- Closes the underside of a welded box beam that joins the tops of two mast rails. 120 a year.
- The box's two upright walls are 102 mm high, one 12 and one 20 mm thick, with 65 mm between them. End gussets leave 604 mm of length.
- The top is closed by 12 mm plate, flush with the walls' upper edges.
- A side load on the mast bends the box in its upright plane. Take 10.7 kN m at one end as the worst case.
- Two 6 mm sensor cables pass down through the part side by side, centred 22 mm from the thicker wall and 20 mm from one gusset. They must not chafe.

The two walls alone have a second moment of 32 x 102³ / 12 = 2.8 million mm⁴. Plates 12 mm thick at top and bottom add 2 x 780 x 45² = 3.2 million, so closing the box more than doubles its stiffness. I match the top's 12 mm, which keeps the section even.

The part is a 65 x 604 mm rectangle, laser cut from S355 and welded to both walls and both gussets.

The cables need one hole, and it falls near the end, where bending is greatest. I keep it to 24 mm, enough for a rubber grommet round both cables. That leaves 41 mm of the plate's width, and the box sees about 100 MPa there, well under the yield of 355. The laser cuts the hole with the outline.

CAD program (CadQuery, mm):

```python
"""Lower flange. z is 0 on its underside; the thicker wall is at x = -90, and the gusset by the cable hole at y = 302."""

import cadquery as cq

WINDOW_Y = (-100, 270)
RAIL_X = (-70, 30)
RAIL_Y = (239, 314)
BEAM_X = -167
BEAM_T = 12
PORTAL_T = 20
FLANGE_WAY_D = 24
SHELF_WAY = (RAIL_X[0] - 42, WINDOW_Y[1] + 18)
LOWER_WAY = (RAIL_X[0] - PORTAL_T - 22, SHELF_WAY[1] - 6)


def beam_flange(way):
    """With the two upright walls, two of these make a box that keeps the rails square to each other under a side load."""
    x0, x1 = BEAM_X + BEAM_T, RAIL_X[0] - PORTAL_T
    return (
        cq.Workplane("XY")
        .moveTo((x0 + x1) / 2, 0)
        .rect(x1 - x0, 2 * (RAIL_Y[1] - BEAM_T))
        .extrude(BEAM_T)
        .moveTo(*way)
        .circle(FLANGE_WAY_D / 2)
        .cutBlind(BEAM_T)
    )


result = beam_flange(LOWER_WAY)
```
